Service staff choose a supply's voltage range by linking one common terminal to one of three taps. This part is the link.

- Terminals are flat brass tops at one height, each with an M4 thread. The taps lie 30 mm from the common one, at 90° steps round it.
- It must reach any tap from the common terminal, and must not be able to join two taps.
- Each terminal also holds a cable lug, its screw 14 mm from the thread used here; the washer is 9 mm across.
- An insulating handle, 10 × 12 mm at its foot and tapped M4, is screwed to its middle from below.
- Current 4.4 A at 25 kHz; up to 2.2 kV to earth.
- 300 a year, each refitted many times.

Taps at 90° steps are 30 × √2 = 42.4 mm apart, so a rigid bar with holes 30 mm apart fits from the centre to any tap and never from one tap to the next. Plain round holes matter here, since long slots could defeat that.

The bar is 44 × 12 mm in 2 mm copper. It runs 7 mm past each end hole, which leaves 2.5 mm to the lug's washer. A third hole in the middle takes the handle's screw. All three are 4.5 mm.

Current is no burden: at 25 kHz it keeps to a skin about 0.42 mm deep, so beside a hole the two faces offer (12 − 4.5) × 2 × 0.42 = 6.3 mm², or 0.7 A/mm². The 2 mm is there so that the bar stays flat when handled.

It is laser-cut, with 4 mm corner radii and tumbled edges, because sharp points raise the field at 2.2 kV. Tin plating keeps the contact faces good through repeated refitting.

CAD program (OpenSCAD, mm):

```openscad
// Tap bar.

$fn = 96;

sheet_t = 2;
clear_m4 = 4.5;
tap_reach = 30;

eps = 0.01;

function grid(dx, dy, nx = 2, ny = 2, at = [0, 0]) = [
    for (j = [0 : ny - 1], i = [0 : nx - 1])
        [at[0] + (i - (nx - 1) / 2) * dx, at[1] + (j - (ny - 1) / 2) * dy]
];

// A flat piece with round corners; the holes are a diameter and its places.
module plate(size, t, radius, d, places) {
    difference() {
        linear_extrude(t)
            offset(r = radius)
                square([size[0] - 2 * radius, size[1] - 2 * radius], center = true);
        for (p = places)
            translate([p[0], p[1], -eps])
                cylinder(d = d, h = t + 2 * eps);
    }
}

plate([tap_reach + 14, 12], sheet_t, 4, clear_m4, grid(tap_reach / 2, 0, 3, 1));
```
